Thirty a year. This part takes 4 N m from a wheel's axle and pulls three links with it, about 72 N each. It also presses on two pairs of springs.

Datum: the axis, and z = 0 at the face where the links' screws seat.

- Axle: hexagon, 10 mm across flats. Spacers with 15 mm pilots, 3 mm long, press in at z = 0 and z = 20.
- Links: M3 shoulder screws at radius 22 mm, at 0°, 120° and 240°.
- Spring posts: at radius 42 mm, at 0° and 180°. Each turns on a neck 4.95 mm across and 3.7 mm long, shoulder at z = 16.5, with 0.2 mm end play.
- Springs and guides sweep radii 27.5 to 61 mm at z = 2 to 16. The guides' 8 mm eyes also pass right through at radius 57 mm, between the spring posts.
- Pin heads pass at radius 45 to 67 mm, up to z = 0.7.
- Legs close to radius 65 mm. Grit from them should be kept off the springs.

Torque enters at the hub and leaves on two levels: links at one face, spring posts near the other. The sweep of the springs must stay empty between them. I mill the part from one block of 6061-T6, which keeps both levels true to the hexagon.

Three cranks, 9 mm wide, rise from z = 0 and end at radius 26.5 mm, just inside the springs. They are at least 12 mm high, enough for 9 mm of thread. At the hub, 72 N x 11.5 mm on that section gives 5 MPa.

Two spokes carry the spring posts. They are 3.5 mm thick, which leaves the neck its 0.2 mm of play, and lie at the outboard face, clear of the springs. Open windows beside them let the guides' eyes through.

A 1.5 mm wall at radius 64 mm joins the spokes' ends and screens the springs. It starts at z = 2, so the pin heads pass under it. The hexagon is broached 10.05 mm across flats, between two 15 mm seats 3.2 mm deep.

The model, in build123d:

```python
"""Drum. z = 0 is the face of the cranks; the spokes are at the outboard face."""

from math import atan2, cos, degrees, hypot, radians, sin
from build123d import *

SMALL_EDGE = 0.3
AXLE_HEX = 10
HEX_LEAD_IN = 1
LEGS = 3
PIN_PLAY = 0.05
SPACER_PILOT = 3
DRUM_PIN = (22, -20)  # radius, and angle from the leg's pivot
DRUM_W = 20
DRUM_R = 64
DRUM_IN_R = 62.5
DRUM_RIM_Z = 2
DRUM_SPOKE_W, DRUM_SPOKE_T, DRUM_HUB_R, DRUM_FILLET, DRUM_TAP_DEPTH = 9, 3.5, 10.5, 4.5, 9
CRANK_H = 12  # the two cranks that have no spoke on them
DRUM_SEAT_D, DRUM_SEAT_DEPTH, DRUM_POST_R = 15, SPACER_PILOT + 0.2, 42
POST_D = 5
UP = (Align.CENTER, Align.CENTER, Align.MIN)


def polar(r, angle):
    return r * cos(radians(angle)), r * sin(radians(angle))


def span(a, b):
    """Length and direction of the line from a to b."""
    return hypot(b[0] - a[0], b[1] - a[1]), degrees(atan2(b[1] - a[1], b[0] - a[0]))


def circle_of(d, count=4, start=45):
    return [polar(d / 2, start + 360 * k / count) for k in range(count)]


def corners(wires):
    """The vertices at which these outlines have a kink."""
    found = []
    for wire in wires:
        for vertex in wire.vertices():
            ways = [edge.tangent_at(end) for edge in wire.edges() for end in (0, 1) if (edge.position_at(end) - Vector(vertex)).length < 1e-5]
            if len(ways) == 2 and abs(ways[0].dot(ways[1])) < 0.999:
                found.append(Vector(vertex))
    return found


def at_points(sketch, points):
    return [v for v in sketch.vertices() if any((Vector(v) - p).length < 1e-5 for p in points)]


def bar(a, b, width):
    """A round-ended bar from a to b."""
    length, angle = span(a, b)
    with BuildSketch(mode=Mode.PRIVATE) as slot:
        with Locations(((a[0] + b[0]) / 2, (a[1] + b[1]) / 2)):
            SlotCenterToCenter(length, width, rotation=angle)
    return slot.sketch


def bore_edges(part, d):
    return part.edges().filter_by(GeomType.CIRCLE).filter_by(lambda edge: abs(edge.radius - d / 2) < 1e-4)


DRUM_PINS = circle_of(2 * DRUM_PIN[0], LEGS, 0)
DRUM_SPOKE_HOLES = circle_of(2 * DRUM_POST_R, 2, 0)


def drum_room(cranks=True, spokes=False):
    """Between the drum's wall and its hub with the three cranks; with the spokes, its two windows."""
    with BuildSketch(mode=Mode.PRIVATE) as room:
        Circle(DRUM_IN_R)
        for pin in DRUM_PINS * cranks:
            add(bar((0, 0), pin, DRUM_SPOKE_W), mode=Mode.SUBTRACT)
        if spokes:
            Rectangle(2 * DRUM_R, DRUM_SPOKE_W, mode=Mode.SUBTRACT)
        if cranks:
            fillet(at_points(room, corners(room.wires())), DRUM_FILLET)
        Circle(DRUM_HUB_R, mode=Mode.SUBTRACT)
        fillet(at_points(room, corners(room.wires())), DRUM_FILLET)
    return room.sketch


def ring(outside, bore, high, align=UP):
    with BuildPart() as part:
        Cylinder(outside / 2, high, align=align)
        Hole(bore / 2)
    return part.part


with BuildPart() as drum:
    Cylinder(DRUM_R, DRUM_W, align=UP)
    extrude(drum_room(), DRUM_W - DRUM_SPOKE_T, dir=(0, 0, 1), mode=Mode.SUBTRACT)
    extrude(drum_room(spokes=True), DRUM_W, dir=(0, 0, 1), mode=Mode.SUBTRACT)
    extrude(Pos(0, 0, CRANK_H) * drum_room(cranks=False, spokes=True), DRUM_W, dir=(0, 0, 1), mode=Mode.SUBTRACT)
    add(ring(2 * DRUM_R + 2, 2 * DRUM_IN_R - 2, DRUM_RIM_Z), mode=Mode.SUBTRACT)  # the link pins' heads pass the rim
    with BuildSketch():
        RegularPolygon((AXLE_HEX + PIN_PLAY) / 2, 6, major_radius=False)
    extrude(amount=DRUM_W, mode=Mode.SUBTRACT)
    with Locations(Pos(0, 0, 0), Pos(0, 0, DRUM_W) * Rot(180, 0, 0)):
        Cylinder(DRUM_SEAT_D / 2, DRUM_SEAT_DEPTH, align=UP, mode=Mode.SUBTRACT)  # H7 for the spacers' pilots
    chamfer(bore_edges(drum, DRUM_SEAT_D).group_by(Axis.Z)[0] + bore_edges(drum, DRUM_SEAT_D).group_by(Axis.Z)[-1], SMALL_EDGE)
    with Locations((0, 0, DRUM_SEAT_DEPTH)):
        Cone(AXLE_HEX / 2 + HEX_LEAD_IN, AXLE_HEX / 2, HEX_LEAD_IN, align=UP, mode=Mode.SUBTRACT)
    with Locations(DRUM_SPOKE_HOLES):
        Hole(POST_D / 2)
    with Locations(DRUM_PINS):
        Cylinder(1.5, DRUM_TAP_DEPTH, align=UP, mode=Mode.SUBTRACT)  # M3

result = drum.part
```
